Needed: 1,500 pistons a year that slide a magnet 20 mm up and down in a gripper, at 5 to 70 °C.

Zero is the steel sleeve's rim, piston down. Below it the bore is 14 mm, above it 20 mm. A damper washer, 12 x 19 x 1 mm, travels with the piston and lands on the rim. The upper stop is at +27.3, round a 13.2 mm button that hangs 1 mm lower.

The magnet butts on the piston's end at −32.1. Its 3.9 mm rod enters 10 mm and is held by a 2 x 10 mm cross pin, 6 mm up. A 2 mm key pin at −1.9 reaches to 4.86 mm from the axis and must stop rotation. Release air enters on the same side at −16.3 and must reach notches in the rim.

A switch magnet, 8 x 3 x 3 mm, sits centred at +4.5 under a 2.9 x 9.5 mm screw, whose head enters an 8 mm hollow in the button. Air pushes with 188 N at most; the field resists with 20 N.

Acetal slides well on both bores and turns quickly from rod. It also grows: 50 K adds 0.08 mm to the stem and 0.11 mm to the head. So the stem is 13.88 mm and the head 19.85 mm.

The stops fix the head's height: 27.3 − 20 − 1 = 6.3 mm. It holds a 16.5 x 2 mm O-ring, squeezed by 15%, and a 15 mm recess for the button. The switch magnet's pocket and its screw's pilot hole are blind, so no air passes through.

One keyway does two jobs. It is 2.2 mm wide for the pin, and its floor lies 3.9 mm from the axis, so air rises past the pin's tip with 0.96 mm to spare. It ends in a 12 mm throat under the head, which keeps the damper and leads the air to the notches.

The rod stops on its socket's floor. The cross pin's hole is blind too and centres the pin. Keyway and pin hole are cut after turning.

The model, in CadQuery:

```python
"""Piston. z = 0 is the head's underside, 1 mm above the brief's zero, and the keyway faces -y.

The Z_ heights count from the gripper's foot; there the sleeve's rim is at 51.4.
"""

from math import radians, tan
import cadquery as cq

RING_H = 10.7
FLANGE_H = 9.5
NECK_H = 6
BLOCK_H = 18
BARREL_H = 40
Z_FLANGE = RING_H
Z_NECK = Z_FLANGE + FLANGE_H
Z_BLOCK = Z_NECK + NECK_H
Z_BARREL = Z_BLOCK + BLOCK_H
Z_CAP = Z_BARREL + BARREL_H
DRILL_ANGLE = 118
BORE = 20  # H9
SPIGOT_H = 4.5  # the cap's
RIM_H = 7.2  # the sleeve's; its end is the piston's lower stop
Z_FACE = 0.2  # the sleeve's lower face
FLOOR = 0.6
ROOM_D = 14
Z_RIM = Z_BARREL + RIM_H
Z_KEY = 49.5  # the key pin stands above the release air's inlet
STROKE = 20
MAGNET_GAP = 0.5  # to the floor; it covers the damper's give and the stem's growth at 70 C
MAGNET_BORE = 4
MAGNET_L = 18
Z_MAGNET = Z_FACE + FLOOR + MAGNET_GAP
Z_STEM = Z_MAGNET + MAGNET_L
BOND = 0.05
ARBOR_D = MAGNET_BORE - 2 * BOND
ARBOR_IN_STEM = 10
ARBOR_EDGE = 0.3
PIN_D = 2
PIN_SINK = 2.4  # the free pin enters it
ARBOR_PIN_L, ARBOR_PIN_AT = 10, 6  # above the stem's end
DAMPER_ID = 12
DAMPER_T = 1
Z_PISTON = Z_RIM + DAMPER_T
PISTON_D = BORE - 0.15
PISTON_H = Z_CAP - SPIGOT_H - DAMPER_T - STROKE - Z_PISTON
PISTON_EDGE = 0.4
STEM_D = ROOM_D - 0.12  # runs greased in the sleeve, and keeps the thinner magnet off the wall
STEM_L = Z_PISTON - Z_STEM
ARBOR_PIN_DEPTH = (STEM_D + ARBOR_PIN_L) / 2  # blind: the pin stops there, centred
THROAT_H = 2  # keeps the lower damper, and leads the air from the keyway to the rim's notches
KEYWAY_W, KEYWAY_FLOOR, KEYWAY_PAST = 2.2, 3.9, 0.6  # faces the release air's inlet: the air rises in it and passes under the key pin's tip
PISTON_GROOVE_D, PISTON_GROOVE_W, PISTON_GROOVE_AT = 16.6, 2.6, 3
RECESS_D, RECESS_H = 15, 1.3
RING_MAGNET_OD = 8
RING_MAGNET_T = 3
MAGNET_POCKET_D = RING_MAGNET_OD + 0.2
MAGNET_SEAT = PISTON_H - RECESS_H - RING_MAGNET_T
PILOT_D, PILOT_DEPTH, PILOT_SINK = 2.3, 6.6, 3.2  # blind: no air passes the piston


def point_length(d):
    """Length of a twist drill's point."""
    return d / 2 / tan(radians(DRILL_ANGLE / 2))


def turned(outline):
    """A solid of revolution about z, from (radius, z) corners."""
    return cq.Workplane("XZ").polyline(outline).close().revolve(360, (0, 0), (0, 1))


def drilled_hole(d, depth, sink):
    """A blind hole down from the origin, its mouth countersunk at 90 degrees to that diameter."""
    return turned([(0, 0), (sink / 2, 0), (d / 2, (d - sink) / 2), (d / 2, -depth), (0, -depth - point_length(d))])


head, stem, edge = PISTON_D / 2, STEM_D / 2, PISTON_EDGE
throat, groove = DAMPER_ID / 2, PISTON_GROOVE_D / 2
groove_bottom = PISTON_GROOVE_AT - PISTON_GROOVE_W / 2
groove_top = PISTON_GROOVE_AT + PISTON_GROOVE_W / 2
piston = turned([
    (0, -STEM_L), (stem - edge, -STEM_L), (stem, edge - STEM_L),
    (stem, -THROAT_H), (throat, -THROAT_H), (throat, 0),
    (head - edge, 0), (head, edge),
    (head, groove_bottom), (groove, groove_bottom), (groove, groove_top), (head, groove_top),
    (head, PISTON_H - edge), (head - edge, PISTON_H), (0, PISTON_H),
])

# room for the cap's button, the ring magnet's pocket and the pilot hole for its screw
piston = (
    piston.faces(">Z").workplane()
    .cboreHole(MAGNET_POCKET_D, RECESS_D, RECESS_H, PISTON_H - MAGNET_SEAT)
    .cut(drilled_hole(PILOT_D, PILOT_DEPTH, PILOT_SINK).translate((0, 0, MAGNET_SEAT)))
)

# socket for the arbor, which stops on its floor
piston = piston.faces("<Z").workplane().cskHole(ARBOR_D, ARBOR_D + 2 * ARBOR_EDGE, 90, ARBOR_IN_STEM)

# the arbor pin's hole
piston = piston.cut(
    drilled_hole(PIN_D, ARBOR_PIN_DEPTH, PIN_SINK)
    .rotate((0, 0, 0), (0, 1, 0), 90)
    .translate((stem, 0, ARBOR_PIN_AT - STEM_L))
)

# keyway
keyway_l = Z_KEY + KEYWAY_PAST - Z_PISTON + STEM_L  # from the stem's end to the centre of the round end
piston = piston.cut(
    cq.Workplane("XZ", origin=(0, -KEYWAY_FLOOR, -STEM_L))
    .slot2D(2 * keyway_l + KEYWAY_W, KEYWAY_W, 90)
    .extrude(stem)
)

result = piston
```
